The rotor of a robot joint is fixed lengthwise by one ball bearing, a 6803, and this part clamps that bearing's outer ring into an aluminium plate. The same part must serve two sizes of joint.

- Outer ring: Ø26 outside, Ø20.3 inside. It stands 0.3 mm out of the plate.
- Inner ring and shaft, up to Ø19.9, spin at 3,600 rpm and must not be touched.
- Plate: three 2.4 mm clearance holes on a 31.5 mm circle, 120° apart. M2 × 6 screws come from the far side, and their heads can only be reached there.
- Room: motor windings leave Ø37.6 free, and the rotor's end turns 3 mm from the plate's face.
- Thrust: 110 N.
- It lies beside the rotor's magnets and must not disturb their field.

1,800 a year.

A flat ring does the job: 1.5 mm stainless 304, laser cut, with three M2 threads tapped in it. The steel is not magnetic, as the neighbouring rotor demands. The threads are in the ring itself because the screws come from behind and there is no room for nuts.

The bore is 23.5 mm. It covers 1.25 mm of the outer ring all round and stays 1.8 mm clear of the spinning inner ring. The outside is Ø36, inside the windings' 37.6.

On the bearing's 0.3 mm step, the ring's face stands 1.8 mm from the plate, so 1.2 mm remains to the rotor. While the ring stays nearly flat it doesn't reach the plate, and all of the screws' force lands on the bearing. But the screws pull 3 mm outside the bearing's edge and so dish the ring. At M2's usual 0.35 N m, about 875 N a screw, the bending stress beside a thread would work out at nearly 790 MPa; 304 yields at about 210, and the rim would fold down onto the plate. So the screws are tightened to 0.08 N m only, with thread lock. That gives about 200 N each and 180 MPa in the ring, and the 600 N in all is still over five times the thrust.

A 1.5 mm thread has nearly four turns at M2's 0.4 mm pitch. Each screw carries 110 / 3 = 37 N of thrust, which is little for it.

CAD program (CadQuery, mm):

```python
"""Bearing retainer. Clamps the rear bearing's outer ring in its plate; shoulder and snap ring hold the inner one. So the reducer's thrust, 110 N at most, moves the rotor neither way"""

import math
import cadquery as cq

RETAINER_D = 36
RETAINER_BORE = 23.5
RETAINER_T = 1.5
RETAINER_R = 15.75
RETAINER_SCREWS = (30, 150, 270)


def polar(r, angle):
    return r * math.cos(math.radians(angle)), r * math.sin(math.radians(angle))


result = (
    cq.Workplane("XY")
    .circle(RETAINER_D / 2)
    .circle(RETAINER_BORE / 2)
    .extrude(RETAINER_T)
    .faces(">Z")
    .workplane(origin=(0, 0, RETAINER_T))
    .pushPoints([polar(RETAINER_R, a) for a in RETAINER_SCREWS])
    .hole(2)
)
```
